Job: tighten a hinged gate by hand, so that it grips a 48.3 mm sliding tube on a trailer. Datum: the gate's outer face.

- A welded M10 nut lies behind the gate, from 48 to 63 mm below the datum.
- The screw passes through a 13 mm hole in the gate.
- A separate collar, 22.2 mm across and 6 mm long with a 10.2 mm bore, is slid on from the threaded end and welded on. It presses on the datum face.
- The hand turns it with up to 200 N. A soft grip with a 9 mm bore, 35 mm deep, covers the end and must not pull off.
- The screw must pull with at least 5 kN.
- It is loosened and tightened in mud. Yearly need: 3,000.

One bent rod can be both screw and lever, which avoids a separate handle. I use 9.525 mm S355 rod, with its end turned down to about 9 mm for 30 mm of rolled M10 thread. The tip reaches 64 mm below the gate's face, so it fills the whole nut.

The rod bends 34 mm above that face, on a 15 mm radius, and leaves at 72 degrees to the screw's axis. That leans the lever away from the gate and leaves about 17 mm of straight rod above the collar. The lever is 88 mm long. A hand in the middle of the grip works at about 68 mm, so 200 N gives 13.7 N·m and, with a friction of 0.15 at thread and collar, nearly 6 kN of pull. Bending and twist together reach about 180 MPa just above the collar.

The free end is upset to a 10.5 mm barb, 2 mm long, which holds the grip. Zinc plating follows welding.

The model, in OpenSCAD:

```openscad
// Clamp screw. Z runs up from its tip, which lies 64 mm below the gate's outer face.

$fn = 96;

screw_thread = 10;
screw_thread_l = 30;
rod_d = 9.525;  // inch stock for 10
rod_bend = 15;
lever_at = 98;
lever_l = 88;
lever_angle = 72;
bend_l = rod_bend * tan(lever_angle / 2);  // corner to tangent point
barb_d = 10.5;
barb_l = 2;
eps = 0.01;

// Frame of the lever: origin at the corner, Z along the lever
module on_lever() {
    translate([0, 0, lever_at])
        rotate([0, lever_angle, 0])
            children();
}

module bent_rod() {
    cylinder(d = rod_d, h = lever_at - bend_l + eps);

    translate([rod_bend, 0, lever_at - bend_l])
        rotate([90, 0, 0])
            rotate(180 - lever_angle)
                rotate_extrude(angle = lever_angle)
                    translate([rod_bend, 0])
                        circle(d = rod_d);

    on_lever()
        translate([0, 0, bend_l - eps])
            cylinder(d = rod_d, h = lever_l - bend_l + eps);
}

module screw() {
    cylinder(d = screw_thread, h = screw_thread_l);
}

module barb() {
    on_lever()
        translate([0, 0, lever_l - barb_l])
            cylinder(d = barb_d, h = barb_l);
}

union() {
    bent_rod();
    screw();
    barb();
}
```
